The base of our screw-driving robot needs a rear wall, 640 wide and 120 high, that carries its connections. x runs right from the middle as the operator sees it, z up from the lower edge.

- Frame threads, M4: x = -210, 25, 210 at z = 104; x = ±314 at z = 7.
- Exhaust fan, 80 square, holes 71.5 apart: (20, 46). Fingers must stay out.
- Snap-in mains inlet, opening 27.5 x 32: (235, 56).
- Three fuse holders, 12 mm thread: x = 85, 110, 135, z = 35.
- Two M12 cable glands: x = -45, z = 45 and 75.
- Three tube grommets for 12 mm holes: (-180, 70), (-114, 28), (-86, 28).
- Air regulator, 190 g, on M4 at x = -257 and -213, z = 50. Ejector, 90 g, on M4 at x = -135 and -65, z = 75. Both mount from outside.
- M4 earth connection: (190, 70).

Volume is 400 a year.

A flat sheet is enough here, because the frame backs it and five screws hold it. I laser-cut it from 2 mm DC01 steel. All openings come in the same cut, and steel takes pressed-in nuts and an earth stud well. Powder coating protects it; the metal round the earth stud is masked, so that the tag lies bare.

The fan needs no separate guard. Nine slots, 5 mm high and 8 mm apart, fill a 76 mm circle. They leave 3 mm bars and about 60 % of the circle open, and a finger does not pass.

Regulator and ejector are screwed on from outside, so their four holes are 5.4 mm, for M4 clinch nuts on the inner face. Nobody then has to hold a nut inside the base. Fuse holders get 12.4 mm holes and glands 12.3 mm. The corners are rounded by 2 mm.

The part in CadQuery (millimetres):

```python
"""Rear panel."""

import math
import cadquery as cq

BASE_W = 640
BASE_H = 120
BASE_Z = 20  # underside of the frame
DECK_Z = BASE_Z + BASE_H
DECK_T, SHEET_T = 6, 2
CROSS = 20  # square cross members
CROSS_Z = DECK_Z - DECK_T - CROSS
PANEL_SCREW_X, PANEL_SCREW_Z = 314, 7  # lower screws of the rear panel
TIE_X = (-210, 25, 210)  # screws of console and rear panel along the cross members
FUSE_X = (85, 110, 135)
FUSE_Z = 35
FUSE_D = 12
EJECTOR_AT, EJECTOR_HOLES, EJECTOR_PORTS, TUBE_Z = (-100, 75), 70, (-14, 14), 28  # outside on the rear panel, where its filter and switch are at hand
PANEL_EARTH = (190, 70)
FAN_X = 20
FAN_Z = 46
FAN_HOLES = 71.5
INLET_X, INLET_Z, INLET_CUT = 235, 56, (27.5, 32)  # IEC 60320 C14
REGULATOR_X, REGULATOR_Z, REGULATOR_HOLES = -235, 70, 44
GROMMET_AT, GROMMET_HOLE, GLAND_X, GLAND_Z = (-180, 70), 12, -45, (75, 45)
CLEARANCE = {3: 3.4, 4: 4.5, 5: 5.5, 6: 6.6, 8: 9}
CLINCH_HOLE = {3: 4.2, 4: 5.4}  # for self-clinching nuts and standoffs; a stud takes a hole of its own size
SIDES = (-1, 1)


def grid(centre, size):
    """The four corners of a hole pattern."""
    return [(centre[0] + i * size[0] / 2, centre[1] + j * size[1] / 2) for i in SIDES for j in SIDES]


def pair(centre, dx):
    return [(centre[0] + side * dx / 2, centre[1]) for side in SIDES]


PANEL_SCREWS = [*[(x, CROSS_Z - BASE_Z + CROSS / 2) for x in TIE_X], *[(side * PANEL_SCREW_X, PANEL_SCREW_Z) for side in SIDES]]
FAN_SCREWS = grid((FAN_X, FAN_Z), (FAN_HOLES, FAN_HOLES))
AIR_UNIT_HOLES = [*pair((REGULATOR_X, REGULATOR_Z - 20), REGULATOR_HOLES), *pair(EJECTOR_AT, EJECTOR_HOLES)]
TUBE_HOLES = [GROMMET_AT, *[(EJECTOR_AT[0] + x, TUBE_Z) for x in EJECTOR_PORTS]]
GLAND_HOLES = [(GLAND_X, z) for z in GLAND_Z]
FUSE_HOLES = [(x, FUSE_Z) for x in FUSE_X]

panel = (
    cq.Workplane("XZ")
    .moveTo(0, BASE_H / 2)
    .rect(BASE_W, BASE_H)
    .extrude(-SHEET_T)
    .edges("|Y")
    .fillet(2)
)

for step in range(-4, 5):  # the fan's guard
    length = round(2 * math.sqrt(38 ** 2 - (8 * step) ** 2))
    panel = panel.pushPoints([(FAN_X, FAN_Z + 8 * step)]).slot2D(length, 5).cutBlind(-SHEET_T)

inlet = (
    cq.Workplane("XZ", origin=(INLET_X, 0, INLET_Z))
    .rect(*INLET_CUT)
    .extrude(-SHEET_T)
    .edges("|Y")
    .fillet(1.5)
)
panel = panel.cut(inlet)

for d, points in (
    (CLEARANCE[4], PANEL_SCREWS + FAN_SCREWS),
    (CLINCH_HOLE[4], AIR_UNIT_HOLES),
    (4, [PANEL_EARTH]),
    (GROMMET_HOLE, TUBE_HOLES),
    (12.3, GLAND_HOLES),
    (FUSE_D + 0.4, FUSE_HOLES),
):
    panel = panel.pushPoints(points).circle(d / 2).cutBlind(-SHEET_T)

result = panel
```
